The impeller of a suction fan has seven blades on a disc, ending at a radius of 25.2 mm, and turns at 26,000 rpm. Design the ring that closes the blades' open edges and leads air in to them. Heights are from the flat tops of the blades, whose inner ends start at a radius of about 12 mm. Each top bears a ridge 5 mm long and 0.35 mm high, which melts in ultrasonic welding. The fixed cover above has its roof at 2.2 mm. Round the inlet it rises to 5.1 mm within a radius of 15.7 mm, where a hole 25.6 mm across lets the air in. The cover's outer wall is at a radius of 30.9 mm. The finished impeller must be balanced, and carries fine dust only. 60,000 a year are needed.

At this speed the rim, at a radius of 26.6 mm, moves at 72 m/s. A thin free ring at that speed would bear a hoop stress of 1,050 × 72² = 5.4 MPa. In a disc as wide as this one the highest stress is at the bore, and its own mass causes about 0.88 of that, 4.8 MPa. This is low enough for plain ABS, which also welds well to blades of the same plastic. The ring is injection moulded.

It is a disc 1.2 mm thick, which leaves 1.0 mm under the cover's roof. A neck of 26 mm bore rises 4.3 mm into the cover's recess and ends 0.8 mm below its top. Air that leaks back from the rim has to turn through that narrow gap to reach the inlet.

A lip 0.7 mm deep drops over the blade tips and centres the ring before welding, because any offset becomes imbalance. It also leaves some plastic at the rim, outside the blades, which can be trimmed for balancing.

CAD program (FreeCAD, mm):

```python
"""Impeller shroud. The flat tops of the blades are at z = 44."""

import math
import FreeCAD as App
import Part
from FreeCAD import Vector


def rounded(before, here, after, radius):
    """The start, middle and end of the arc that rounds the corner here."""
    a, b = (before - here).normalize(), (after - here).normalize()
    half = a.getAngle(b) / 2
    return [
        here + a * (radius / math.tan(half)),
        here + (a + b).normalize() * (radius / math.sin(half) - radius),
        here + b * (radius / math.tan(half)),
    ]


SHROUD_Z = 44

rim_bottom = Vector(26.6, 0, SHROUD_Z - 0.7)
rim_top = Vector(26.6, 0, SHROUD_Z + 1.2)
neck_outside = Vector(14.1, 0, 48.3)
neck_inside = Vector(13, 0, 48.3)
lip_top = Vector(25.2, 0, SHROUD_Z)

outer = rounded(rim_top, Vector(14.2, 0, SHROUD_Z + 1.2), neck_outside, 1)
inner = rounded(neck_inside, Vector(13.05, 0, SHROUD_Z), lip_top, 1.5)

edges = Part.makePolygon([rim_bottom, rim_top, outer[0]]).Edges
edges.append(Part.Arc(*outer).toShape())
edges += Part.makePolygon([outer[2], neck_outside, neck_inside, inner[0]]).Edges
edges.append(Part.Arc(*inner).toShape())
# its lip centres it on the blades' tips
edges += Part.makePolygon([
    inner[2],
    lip_top,
    Vector(25.21, 0, SHROUD_Z - 0.4),
    Vector(25.5, 0, SHROUD_Z - 0.7),
    rim_bottom,
]).Edges

profile = Part.Face(Part.Wire(edges))
result = profile.revolve(Vector(0, 0, 0), Vector(0, 0, 1), 360)
Part.show(result)
```
